A quadcopter looks ahead through this cover, which closes the front of its fuselage. Fuselage axes: X forward, Y left, Z up, in mm.

- The opening, seen from the side, runs from z −19 to z 92. Its rear edge passes (133, 92), (99, 36), (94, 12) and (127, −19).
- The shell's lip lies behind the edge and takes a 2.2 mm screw on each side at (x, z) = (158, 80) and (136, 0).
- The front plane passes (167, 0, −48) and overhangs by 12°. 102 mm up it sits a stereo module, 52 mm up it a pilot's camera with a 14 mm lens and two M2 screws.
- Two more stereo modules look out at ±48°, on corner planes through (165, ±57, 55), tipped about Y by the same 12°.
- Each stereo module is 14 × 64 mm, with 9 mm lenses 52 mm apart, a ranger with two 7 mm lenses and two M2 screws.
- Sun and rain; the aircraft has to meet IP45, so no gap may let in a 1 mm wire.

Four cameras have to keep their angles on one piece, so I make the whole nose a single wrap-round cover with a flat for each direction of view. ASA stands sunlight without paint, and injection moulding gives the faceted shape directly. The wall is 1.8 mm, with a 1 mm radius inside, where the floor meets the walls.

The stereo modules stand upright, because they are 64 mm long and the corner flats are narrower than that. The windows are 0.5 mm larger than the lenses and are drilled after moulding, since their axes point three ways. In front of the two corner modules the outer face has shallow recesses, 0.5 mm deep.

The cover is open at the back and top and keeps a strip of floor at the front. It leaves a 0.3 mm seam to the shell, which widens toward the front with the floor's draft. At 1° it would open to 1.1 mm there and let in a 1 mm wire, so the floor has only 0.5°, which makes the gap 0.7 mm. The screw seats on the flanks are sunk 0.5 mm and need a slide on each side of the mould. The gate is on a small pad under the floor, out of sight and clear of the shell.

The model, in FreeCAD:

```python
"""Nose cover."""

import FreeCAD as App
import Part
from FreeCAD import Vector
from math import radians, tan

X_AXIS, Y_AXIS, Z_AXIS = Vector(1, 0, 0), Vector(0, 1, 0), Vector(0, 0, 1)


def way(heading, rise=0):
    """Unit vector, heading degrees from +X toward +Y and rise degrees above that plane."""
    return App.Rotation(Z_AXIS, heading).multVec(App.Rotation(Y_AXIS, -rise).multVec(X_AXIS))


def facet(at, heading, rise=0, lean=0):
    """A flat of the skin through a point; lean tips its normal forward."""
    return Vector(*at), App.Rotation(Y_AXIS, lean).multVec(way(heading, rise))


def frame(at, z, x):
    z, x = Vector(z), Vector(x)
    return App.Placement(Vector(at), App.Rotation(x, z.cross(x), z, "ZXY"))


def flipped(v):
    """The same vector on the other side of the fuselage."""
    return Vector(v.x, -v.y, v.z)


SIDES = (1, -1)  # left, right
CLEAR = {2: 2.4, 2.2: 2.5}
FLOOR_DRAFT = 0.5  # with 1 degree, the seam under the front would let in a 1 mm wire
INSIDE_R = 1
RAKE = 13
WALL = 1.8
SEAM = 0.3
HALF, WAIST = 57, 20
NOSE_LEAN = 12
CHIN, NOSE_CORNER, NOSE_FLOOR, NOSE_TOP = (167, 0, -48), (165, HALF, 55), -19, 92
CORNER_HEADING = 48
CORNER = facet(NOSE_CORNER, CORNER_HEADING, 0, NOSE_LEAN)
NOSE = [facet((94, HALF, 0), 89.3), facet((94, HALF, WAIST), 89.3, 3), CORNER, facet(CHIN, 0, 0, NOSE_LEAN)]
NOSE_R = 6  # edge radius
NOSE_LINE = [(240, NOSE_TOP), (133, NOSE_TOP), (99, 36), (94, 12), (127, NOSE_FLOOR), (240, NOSE_FLOOR)]
NOSE_EDGE = [*NOSE_LINE[:4], (130, NOSE_FLOOR - 2.8), (240, NOSE_FLOOR - 2.8)]
NOSE_SCREWS, NOSE_SEAT = [(158, 80), (136, 0)], 0.5
NOSE_FLOOR_NOTCH = [(110, -54), (127, -54), (166, -30), (166, 30), (127, 54), (110, 54)]
NOSE_GATE, NOSE_GATE_X = (8, 1.2), NOSE_FLOOR_NOTCH[2][0] + 0.6  # a pad under the cover's floor takes the gate, clear of the shells
EYE_SIZE, EYE_BASE, EYE_D, RANGER_Y, RANGER_D, EYE_BOLT_Y, EYE_RECESS = (14, 64, 8), 52, 9, 4.6, 7, 15, 0.5
PILOT_LENS = 14
PILOT_BOLT_Y = 12
NOSE_FACE = App.Placement(Vector(*CHIN), App.Rotation(Y_AXIS, NOSE_LEAN))
PILOT_CAMERA = NOSE_FACE * frame((0, 0, 52), (1, 0, 0), (0, 0, 1))
CORNER_EYE = (
    App.Placement(Vector(*NOSE_CORNER), App.Rotation(Y_AXIS, NOSE_LEAN) * App.Rotation(Z_AXIS, CORNER_HEADING))
    * frame((0, -18, -12), (1, 0, 0), (0, 1, 0))
)
EYES = {
    "front": NOSE_FACE * frame((0, 0, 102), (1, 0, 0), (0, 1, 0)),
    "left": CORNER_EYE,
    "right": frame(
        flipped(CORNER_EYE.Base),
        flipped(CORNER_EYE.Rotation.multVec(Z_AXIS)),
        flipped(CORNER_EYE.Rotation.multVec(Vector(-1, 0, 0))),
    ),
}


def outline(points):
    return Part.Face(Part.makePolygon([*points, points[0]]))


def oblong(length, width, radius, x=0, z=0):
    """Wire of a rounded rectangle, level at z and centred on x."""
    dx, dy = length / 2 - radius, width / 2 - radius
    arcs = []
    for i, (cx, cy) in enumerate([(dx, dy), (-dx, dy), (-dx, -dy), (dx, -dy)]):
        circle = Part.Circle(Vector(x + cx, cy, z), Z_AXIS, radius)
        arcs.append(Part.ArcOfCircle(circle, radians(90 * i), radians(90 * i + 90)).toShape())
    edges = []
    for arc, following in zip(arcs, [*arcs[1:], arcs[0]]):
        edges += [arc, Part.makeLine(arc.Vertexes[-1].Point, following.Vertexes[0].Point)]
    return Part.Wire(edges)


def behind(solid, flat, depth=0):
    """What of a solid lies depth or more behind a flat."""
    at, normal = flat
    beyond = Part.makeBox(1000, 1000, 1000, Vector(-500, -500, -depth))
    place = App.Placement(at, App.Rotation(Z_AXIS, normal))
    return solid.cut(beyond.transformed(place.toMatrix())).Solids[0]


def within(flats, depth=0):
    """What lies depth or more behind all the flats."""
    solid = Part.makeBox(520, 180, 320, Vector(-260, -90, -160))
    for flat in flats:
        solid = behind(solid, flat, depth)
    return solid


def whole(depth=0):
    """The faceted nose with rounded edges, depth under its outer face."""
    flats = NOSE + [(flipped(at), flipped(normal)) for at, normal in NOSE[:3]]
    return within(flats, NOSE_R).makeOffsetShape(NOSE_R - depth, 1e-4, join=0)


def nose_y(x, z):
    """Where the nose cover's left side lies."""
    return min(at.y - ((x - at.x) * normal.x + (z - at.z) * normal.z) / normal.y for at, normal in NOSE[:2])


def drill(place, sizes):
    """Holes through the wall, each given by its y in the place and its diameter."""
    return [
        Part.makeCylinder(d / 2, WALL + 1.5, Vector(0, y, -WALL - 1)).transformed(place.toMatrix())
        for y, d in sizes
    ]


def eye_holes(place):
    """Windows for a vision module's two cameras and its ranger, and its two screws."""
    sizes = [(s * y, d) for y, d in ((EYE_BASE / 2, EYE_D + 0.5), (RANGER_Y, RANGER_D + 0.5), (EYE_BOLT_Y, CLEAR[2])) for s in SIDES]
    return drill(place, sizes)


def pilot_camera_holes():
    sizes = [(0, PILOT_LENS + 0.5), *((s * PILOT_BOLT_Y, CLEAR[2]) for s in SIDES)]
    return drill(PILOT_CAMERA, sizes)


def nose_holes():
    return [hole for name in ("front", "left", "right") for hole in eye_holes(EYES[name])] + pilot_camera_holes()


def nose_room(depth, radius=0):
    """What lies depth under the nose cover's outer face; radius rounds the corner between its floor and its walls."""
    floor = facet((127, 0, NOSE_FLOOR + SEAM + depth), 0, FLOOR_DRAFT - 90)
    room = behind(whole(depth), floor)
    if radius:
        lowest = min(room.Faces, key=lambda face: face.CenterOfMass.z)
        room = room.makeFillet(radius, lowest.Edges)
    return room


moulded = False

part = nose_room(0).cut(nose_room(WALL, INSIDE_R))
side = outline([Vector(x, 80, z) for x, z in NOSE_EDGE]).makeOffset2D(-SEAM, join=2)
part = part.common(side.extrude(Vector(0, -160, 0)))
notch = outline([Vector(x, y, NOSE_FLOOR - 1) for x, y in NOSE_FLOOR_NOTCH])
part = part.cut(notch.extrude(Vector(0, 0, 6)))
gate = Part.makeBox(
    NOSE_GATE[1], NOSE_GATE[0], WALL,
    Vector(NOSE_GATE_X - NOSE_GATE[1] / 2, -NOSE_GATE[0] / 2, NOSE_FLOOR + SEAM),
)
part = part.fuse(gate).removeSplitter()

for name in ("left", "right"):
    length, width = EYE_SIZE[0] + 6, EYE_SIZE[1] + 20
    inset = (EYE_RECESS + 0.2) * tan(radians(55))
    recess = Part.makeLoft([
        oblong(length, width, 5, z=0.2),
        oblong(length - 2 * inset, width - 2 * inset, 5 - inset, z=-EYE_RECESS),
    ], True, True)
    part = part.cut(recess.transformed(EYES[name].toMatrix()))

for x, z in NOSE_SCREWS:
    for s in SIDES:
        seat = frame((x, s * (nose_y(x, z) - NOSE_SEAT), z), (0, s, 0), way(0, -RAKE)).toMatrix()
        pocket = Part.Face(oblong(14, 5, 2.4, x=2)).extrude(Vector(0, 0, 2))
        part = part.cut(pocket.transformed(seat))
        hole = Part.makeCylinder(CLEAR[2.2] / 2, WALL, Vector(0, 0, -WALL))
        part = part.cut(hole.transformed(seat))

if not moulded:
    for hole in nose_holes():
        part = part.cut(hole)

result = part.removeSplitter()
Part.show(result)
```
